The motor mount at the end of each drone arm has open pockets with leads in them. Two covers of opposite hand enclose it; this is the left one.

Datum: the rotor's axis at the arm's centreline; x outward, y left, z up.

- The mount is a box from x = -54 to 44 with its side at y = 36, closed on top by a deck at z = 37. M4 threads in that side lie at x = -8 and 28, z = 8.
- Inboard of the box, a round clamp 60 mm in diameter lies on the arm's axis.
- On the rear arms a 20 mm tube hangs down the rotor's axis. The same cover must serve the front arms, which have none.
- The motor starts above the deck; stay below it.
- The covers meet at y = 0.
- Rotor downwash, strong sun, chemical spray, knocks in handling.
- 6,000 a year.

Sun and spray point to ASA, which keeps its strength and colour outdoors. At 6,000 a year it is injection moulded, with an even 2.5 mm wall.

The split on the arm's upright middle plane lets each half draw sideways. The floor and nose lean by 1 in 30 and 1 in 25, which is the draft. Rounded facets give the thin shell stiffness without ribs.

Two bosses reach in to the mount's side at y = 36, and the screws clamp 2.5 mm of plastic hard against metal. Their heads sit in wells. Elsewhere the shell stands off the mount.

The upper edge has 1° of draft too: it rises from z = 34.2 at the side to 35.05 where the covers meet, and there is still 1.95 mm below the deck. Inboard, the sloping floor is cut out round the clamp with 0.5 mm of clearance. A 28 mm opening in the floor passes the hanging tube; on the front arms it stays open as a drain.

CAD program (CadQuery, mm):

```python
"""Cowl left."""

import cadquery as cq

DRAFT = 1
SHELL = 2.5                                          # wall of moulded covers
CLEAR = {3: 3.4, 4: 4.5, 5: 5.5, 6: 6.6, 8: 8.4}     # clearance holes
BOTH = (1, -1)
MOUNT_D = 60
MOUNT_BACK = -54
MOUNT_HALF = 36
STEM_D = 20
COWL_SCREWS, COWL_SCREW_Z, COWL_TOP, COWL_FLOOR, COWL_NOSE = ((-8, 9), (28, 15)), 8, 34, -38, 64
COWL = [((0, 46, 34), (0, 20, -1)), ((0, 42, -1), (0, 12, -5)), ((0, 0, COWL_FLOOR), (0, 1, -30)), ((COWL_NOSE, 0, 10), (25, 1, 0)), ((COWL_NOSE, 23, 10), (9, 10, 0)),
        ((COWL_NOSE, 0, -8), (25, 1, -18)), ((-50, 45, 10), (-2, 5, 0)), ((-76, 0, -14), (-12, 1, -16)), ((-100, 0, 0), (-20, 1, 0)), ((0, 0, 60), (0, 1, 10))]
COWL_BACK, COWL_STEP = -74, 22


def side_disc(d, x, start, end, draft=0):
    """A round prism along y, from y = start down to y = end; it narrows toward the end by the draft."""
    sketch = cq.Workplane("XZ", origin=(0, start, 0)).center(x, COWL_SCREW_Z).circle(d / 2)
    return sketch.extrude(start - end, taper=draft) if draft else sketch.extrude(start - end)


def faceted(facets, r, grow=0):
    """A convex body, symmetric in y, within facets of (point, outward normal); its edges have radius r. grow moves its whole skin."""
    core = cq.Workplane().box(600, 600, 600)
    for (x, y, z), (a, b, c) in facets:
        for side in BOTH:
            normal = cq.Vector(a, b * side, c).normalized()
            plane = cq.Plane(cq.Vector(x, y * side, z) - normal * r, normal=normal)
            core = core.cut(cq.Workplane(plane).rect(3000, 3000).extrude(1500))
    shells = core.solids().shell(r + grow).shells().vals()
    outer = max(shells, key=lambda shell: shell.Area())
    return cq.Workplane(obj=cq.Solid.makeSolid(outer))


def cowl_rim():
    """The space behind and above the cowl, in three convex pieces with draft."""
    slope = 5 / (COWL_TOP - COWL_STEP)
    back = [(-130, -60), (COWL_BACK, -60), (COWL_BACK, 80), (-130, 80)]
    step = [(-130, COWL_STEP), (MOUNT_BACK - 3, COWL_STEP), (MOUNT_BACK - 3 + (80 - COWL_STEP) * slope, 80), (-130, 80)]
    top = [(-130, COWL_TOP), (90, COWL_TOP), (90, 80), (-130, 80)]
    # the top piece starts behind the slope, where the step piece already clears everything
    return [cq.Workplane("XZ", origin=(0, 60, 0)).polyline(points).close().extrude(61, taper=DRAFT) for points in (back, step, top)]


cowl = faceted(COWL, 6).cut(faceted(COWL, 6, -SHELL))

# screw bosses
boss_limit = faceted(COWL, 6, -1)
for x, d in COWL_SCREWS:
    cowl = cowl.union(side_disc(d + 5.5, x, 50, MOUNT_HALF - 0.02, 2).intersect(boss_limit))
    cowl = cowl.cut(side_disc(CLEAR[4], x, MOUNT_HALF + 4, MOUNT_HALF - 1))

# left half
cowl = cowl.cut(cq.Workplane("XZ").rect(600, 600).extrude(300))

# openings for the rim, the mount and the stem
for piece in cowl_rim():
    cowl = cowl.cut(piece)
cowl = cowl.cut(cq.Workplane("YZ", origin=(COWL_BACK - 5, 0, 0)).circle((MOUNT_D + 1) / 2).extrude(MOUNT_BACK + 6 - (COWL_BACK - 5)))
cowl = cowl.cut(cq.Workplane("XY", origin=(0, 0, COWL_FLOOR - 5)).circle((STEM_D + 8) / 2).extrude(11))

# wells for the screw heads
for x, d in COWL_SCREWS:
    cowl = cowl.cut(side_disc(d + 1, x, 50, MOUNT_HALF + SHELL, 2))

result = cowl
```
